We need the piece that joins a tipping bait hopper to its hinge rod, two per boat, 2,000 a year. Take the rod's axis as datum, x forward, z up, hopper shut.

The rod is 5 mm stainless and stands still while the hopper swings 90 degrees up and aft. The hopper is ABS, 2.2 mm thick. Its flat underside lies at z 7.5 from x 10 to x 118; from x 10 its aft wall rises, leaning 34 degrees aft. Between a spring and a bush there is 14.5 mm of width on the rod. A plate lies at z -7.5.

At 90 degrees your piece must stop the hopper on a 12 mm rubber buffer, whose middle is 14.5 mm aft of the rod and whose top is at z -1.5. The empty hopper lands there with about 300 N on each buffer. Don't let that blow crack the hopper's floor. It gets wet and gritty, and nobody will oil it.

It is a bearing, a stop and a stiffener in one, so the material has to slide dry on stainless, stay stable in water and take knocks. Acetal does, and moulding suits the shape at 2,000 a year.

The blow makes 300 x 14.5 = 4.4 N m. I run the block 103 mm ahead of the rod and put its two screws at 19 and 98 mm, so the couple on the hopper's floor is 4.4 / 0.079 = 56 N. Half that spacing would double it.

Behind the aft wall a heel stands from 10 to 20 mm above the rod, with its face 1.5 mm aft of the axis. Turned through 90 degrees, it meets the buffer's top within 4 degrees of flat; that lean is the mould's draft.

The section is a channel 14 mm wide, open below, with walls of about 2 mm that cool evenly. Screw bosses of 5.8 mm hang inside it; only the forward one stands out, 3 mm below the cheeks' edges, and its end is still 6 mm above the plate's level. The faces have draft. The 5.2 mm bore is drilled after moulding through both cheeks, so the two holes line up.

CAD program (OpenSCAD, mm):

```openscad
// Hinge block.

$fn = 96;
eps = 0.01;

HOPPER_FLOOR = 24.5;
HOPPER_AFT = 34;
HOPPER_RAKE = 34;
HINGE_X = 24;
HINGE_Z = 17;
HINGE_ROD_D = 5;
BLOCK_W = 14;
BLOCK_END = 103;
BLOCK_WALL = 2.2;
BLOCK_SCREWS = [19, 98];
// the blocks' stop face runs between these heights above the rod, and leans so far for the mould
HEEL = [10, 20];
HEEL_LEAN = 0.6;
BUFFER = [12, 6];
PILOT = 2.3;
BLOCK_TOP = HOPPER_FLOOR - HINGE_Z;
BLOCK_BORE = HINGE_ROD_D + 0.2;
BLOCK_BOSS = [5.8, 9];
DRAFT = tan(0.6);

// The line on which a block lies against the hopper's floor and raked aft wall, or a line so far under it.
function block_back(wall = 0) =
    let (knee = HOPPER_AFT - HINGE_X - wall * tan(45 - HOPPER_RAKE / 2),
         rise = HEEL[1] - BLOCK_TOP)
    [[BLOCK_END + 60, BLOCK_TOP - wall],
     [knee, BLOCK_TOP - wall],
     [knee - rise * tan(HOPPER_RAKE), HEEL[1] - wall]];

BLOCK_HUB = 5.5;
HEEL_X = BUFFER[1] - BLOCK_TOP;
BLOCK_HEEL = [
    [HEEL_X + HEEL_LEAN, HEEL[1]],
    [HEEL_X, HEEL[0]],
    [-BLOCK_HUB * cos(45), BLOCK_HUB * sin(45)]
];

module side() {
    back = block_back();
    polygon(concat(BLOCK_HEEL,
        [[0.9, -5.4], [BLOCK_END - 0.1, 2], [BLOCK_END, BLOCK_TOP], back[1], back[2]]));
    circle(BLOCK_HUB);
}

module hollow() {
    back = block_back(BLOCK_WALL);
    inside = HEEL_X + BLOCK_WALL;
    tip = inside + HEEL_LEAN / 2;
    offset(r = 0.8) offset(delta = -0.8)
        polygon([
            back[0],
            back[1],
            [tip, back[1][1] + (back[1][0] - tip) / tan(HOPPER_RAKE)],
            [inside, HEEL[0]],
            [-20, HEEL[0]],
            [-20, -20],
            [BLOCK_END + 60, -20]
        ]);
}

// A profile in x and z, extruded to both sides of the middle.
module across() {
    rotate([90, 0, 0])
        linear_extrude(2 * BLOCK_W, center = true)
            children();
}

// A bar along x, w wide at the heel's top; each side moves out by lean per mm of height.
module drafted_bar(w, lean) {
    low = -30;
    high = 1;
    rotate([90, 0, 90])
        linear_extrude(2 * (BLOCK_END + 1), center = true)
            translate([0, HEEL[1]])
                polygon([
                    [-w / 2 - lean * low, low],
                    [w / 2 + lean * low, low],
                    [w / 2 + lean * high, high],
                    [-w / 2 - lean * high, high]
                ]);
}

module channel() {
    intersection() {
        across() hollow();
        drafted_bar(BLOCK_W - 2 * BLOCK_WALL + 0.3 - 60 * DRAFT, -DRAFT);
    }
}

// The origin is on the rod; the heel behind the hopper's aft wall lands on a rubber buffer when the hopper has tipped.
module hinge_block_moulding() {
    difference() {
        union() {
            difference() {
                intersection() {
                    across() side();
                    drafted_bar(BLOCK_W + 0.2, DRAFT);
                }
                channel();
            }
            for (x = BLOCK_SCREWS)
                translate([x, 0, BLOCK_TOP - BLOCK_BOSS[1]])
                    cylinder(h = BLOCK_BOSS[1], r1 = BLOCK_BOSS[0] / 2 - 0.1, r2 = BLOCK_BOSS[0] / 2 + 0.05);
        }
        for (x = BLOCK_SCREWS)
            translate([x, 0, BLOCK_TOP - BLOCK_BOSS[1] - eps])
                cylinder(h = BLOCK_BOSS[1] + 2 * eps, r1 = PILOT / 2 - 0.08, r2 = PILOT / 2 + 0.05);
    }
}

difference() {
    hinge_block_moulding();
    rotate([90, 0, 0])
        cylinder(h = BLOCK_W + 1, d = BLOCK_BORE, center = true);
}
```
